On the side of a welding robot's lower arm the cable harness lies in an open channel, and it needs a lid that also carries the harness's two clamps. Take x along the arm from the shoulder axis and z across it. The channel's front edge lies at z = 0 to 2; its back edge rises from z = 98 at x = 126 to z = 109 at x = 430, and both ends stay open for the harness. Six bosses, 18 mm across, widen the arm's flat rim into the channel, and have M5 threads, 10 mm deep, at (153, 4), (343, 8), (432, 9), (450, 106), (340, 103) and (126, 97). The clamps sit inside, centred at (169, 54) and (398, 58), each with two M5 threads 44 mm apart across the arm. Spatter and dust reach the outside. 1,500 a year.

This is a flat lid with ten screws, so laser-cut 2 mm DC01 with paint does the job and needs no tool. An M5 × 10 screw through 2 mm of sheet enters its thread by 8 mm, which suits the rim's 10 mm depth.

The outline follows the channel and laps its long edges by about 5 mm or more. The front edge runs from x = 142 to 442, and the back edge from 114 to 461, so that it takes in the outer pair of screws. The ends stop beyond the clamps and leave the harness free to swing out.

All ten holes are 5.5 mm. Four of them take the clamp screws from outside: the clamps are closed on the harness first, laid in with it, and then screwed to the lid. The cut edges are broken by hand before painting.

The model, in build123d:

```python
"""Arm cover. Its y is the arm's z; its own z is the sheet's thickness, from the rim outward."""

import math
from build123d import *

def sin(degrees):
    return math.sin(math.radians(degrees))


def cos(degrees):
    return math.cos(math.radians(degrees))


def polar(radius, angle, centre=(0, 0)):
    return centre[0] + radius * cos(angle), centre[1] + radius * sin(angle)


SHEET = 2
CLEAR = {3: 3.4, 4: 4.5, 5: 5.5, 6: 6.6, 8: 9, 10: 11, 16: 18}
ARM_COVER = [(142, -6, 6), (442, -3, 6), (444, 56, 20), (461, 116, 8), (114, 107, 8), (126, 60, 20)]
ARM_COVER_SPOTS = [(153, 4), (343, 8), (432, 9), (450, 106), (340, 103), (126, 97)]
ARM_CLAMPS = [(169, 54), (398, 58)]
CLAMP_NARROW = 44  # screw distance on the arm's cover


def rounded(corners):
    """A face inside (u, v, corner radius) points."""
    points, arcs = [Vector(u, v) for u, v, _ in corners], []
    for k, (*_, radius) in enumerate(corners):
        here = points[k]
        back, ahead = (points[k - 1] - here).normalized(), (points[(k + 1) % len(points)] - here).normalized()
        half = math.acos(back.dot(ahead)) / 2
        leg = radius / math.tan(half)
        arcs.append((here + back * leg, here + (back + ahead).normalized() * (radius / math.sin(half) - radius), here + ahead * leg) if radius else (here,))
    return chained(arcs)


def chained(arcs):
    edges = []
    for arc, after in zip(arcs, arcs[1:] + arcs[:1]):
        if len(arc) == 3:
            edges.append(Edge.make_three_point_arc(*arc))
        edges.append(Edge.make_line(arc[-1], after[0]))
    face = Face(Wire(edges))
    return face if face.normal_at().Z > 0 else chained([arc[::-1] for arc in arcs[::-1]])


def disc(radius, spot=(0, 0)):
    return Face(Wire.make_circle(radius, Plane((*spot, 0))))


def pierce(spots, diameter):
    """Holes in the sketch that is being drawn."""
    add([disc(diameter / 2, spot) for spot in spots], mode=Mode.SUBTRACT)


def clamp_spots(centre, heading, distance):
    return [polar(side * distance / 2, heading + 90, centre) for side in (1, -1)]


with BuildPart() as cover:
    with BuildSketch():
        add(rounded(ARM_COVER))
        pierce(ARM_COVER_SPOTS + [spot for clamp in ARM_CLAMPS for spot in clamp_spots(clamp, 0, CLAMP_NARROW)], CLEAR[5])
    extrude(amount=SHEET)

result = cover.part
```
